- Job: close the rear of a small frameless motor in a robot joint, hold the rotor's rear bearing and carry the brake.
- Datum: the motor housing's rear face; angles about the axis.
- Housing: 63.4 mm across, bore 50.04 mm, five M3 threads on a 57 mm circle at 0°, 45°, 135°, 225° and 315°. Threaded spacers for a circuit board and a cable tie stand there too.
- Stator ends 4 mm inside the datum, where its opening is 34 mm across. Its leads leave at 180°.
- A sensor lead comes through the housing wall at 90°, on the 57 mm circle. A sleeve grommet, 3.6 mm across, is pressed into the plate round it.
- Bearing: 17 × 26 × 5 mm, from 2 mm inside the datum to 3 mm behind it. It fixes the rotor both ways. In front of it the shaft is 19.5 mm across.
- Brake: 40 mm across, 0.6 N·m, three M2.5 screws on a 34 mm circle at 90°, 210° and 330°, reaching 4 mm past its face.
- Number: 3,000 a year.

The bearing has to line up with the motor's bore, so pilot and bearing seat are turned in one chucking, from 6061-T6. The pilot is 50.03 mm across and 3 mm long. It stops 1 mm short of the stator.

The 26 mm seat is exactly as deep as the bearing, 5 mm. A shoulder with a 23 mm bore holds the outer ring in front, and the brake's flat body shuts it in behind, so no retaining ring is needed there.

The flange is 3 mm thick. Over the pilot the plate is 6 mm thick, which gives the brake's M2.5 screws their 4 mm of thread. The spacers' studs pass through the five rim holes and clamp the plate, so it needs no screws of its own.

An 8 mm notch, open at the rim, lets the stator's leads out at 180°. A sixth hole at 90° passes the sensor lead.

The part in CadQuery (millimetres):

```python
"""End plate 17. The datum, the motor housing's rear face, lies at z = 81; z points to the brake, and angles run counter-clockwise from x, seen from the brake."""

import math
import cadquery as cq

PLAY = 0.04  # on the diameter of pilots and bonded seats
PILOT_PLAY = 0.01  # mean, of the plate's pilot in the motor housing; both are fine-turned, H6/js5, and the spacers draw the pilot home
LEAD_IN = 0.4
CLEAR = {2.5: 2.9, 3: 3.4, 4: 4.5, 5: 5.5, 6: 6.6, 8: 9}
END_PLATE_T = 3
END_PILOT_L = 3
POST_ANGLES = (45, 135, 225, 315)
BRAKE_ANGLES = (90, 210, 330)
SENSOR_LEAD_ANGLE = 90
MOTOR_LEAD_ANGLE = 180

motor_d, stator_d = 64, 50
bearing_d, bearing_w = 26, 5
brake_circle, brake_screw = 34, 2.5
notch_w, notch_corner = 8, 2.5
notch_r = stator_d / 2 - 6
post_circle = (stator_d + motor_d) / 2

end_z = 81
brake_z = end_z + END_PLATE_T
rear_bearing_z = brake_z - bearing_w
start = rear_bearing_z - 2
front = end_z - END_PILOT_L


def polar(radius, angle):
    return (radius * math.cos(math.radians(angle)), radius * math.sin(math.radians(angle)))


def around(circle, angles):
    """Places on a bolt circle."""
    return [polar(circle / 2, angle) for angle in angles]


boss_r = (bearing_d + 4) / 2
pilot_r = (stator_d + PLAY - PILOT_PLAY) / 2
rim_r = (motor_d - 0.6) / 2
lip_r = (bearing_d - 3) / 2
seat_r = bearing_d / 2

# (radius, z) along the turned steps, with a lead-in on every proud corner
outside = [
    (boss_r - LEAD_IN, start), (boss_r, start + LEAD_IN), (boss_r, front),
    (pilot_r - LEAD_IN, front), (pilot_r, front + LEAD_IN), (pilot_r, end_z),
    (rim_r - LEAD_IN, end_z), (rim_r, end_z + LEAD_IN), (rim_r, brake_z - LEAD_IN), (rim_r - LEAD_IN, brake_z),
]
inside = [
    (lip_r + LEAD_IN, start), (lip_r, start + LEAD_IN), (lip_r, rear_bearing_z - LEAD_IN), (lip_r + LEAD_IN, rear_bearing_z),
    (seat_r, rear_bearing_z), (seat_r, brake_z - LEAD_IN), (seat_r + LEAD_IN, brake_z),
]

# Closes the motor and carries the brake, whose body shuts the rear bearing in: it locates the rotor both ways.
plate = cq.Workplane("XZ").polyline(outside + inside[::-1]).close().revolve(360, (0, 0, 0), (0, 1, 0))

# The stator's leads leave by the notch.
notch = (
    cq.Workplane("XY")
    .box(20, notch_w, brake_z - start, centered=(True, True, False))
    .edges("|Z").fillet(notch_corner)
    .translate((notch_r + 10, 0, start))
    .rotate((0, 0, 0), (0, 0, 1), MOTOR_LEAD_ANGLE)
)
plate = plate.cut(notch)

plate = (
    plate.faces(">Z").workplane(origin=(0, 0, brake_z))
    .pushPoints(around(post_circle, [0, *POST_ANGLES, SENSOR_LEAD_ANGLE]))
    .hole(CLEAR[3])
)
plate = (
    plate.faces(">Z").workplane(origin=(0, 0, brake_z))
    .pushPoints(around(brake_circle, BRAKE_ANGLES))
    .hole(brake_screw)
)

result = plate
```
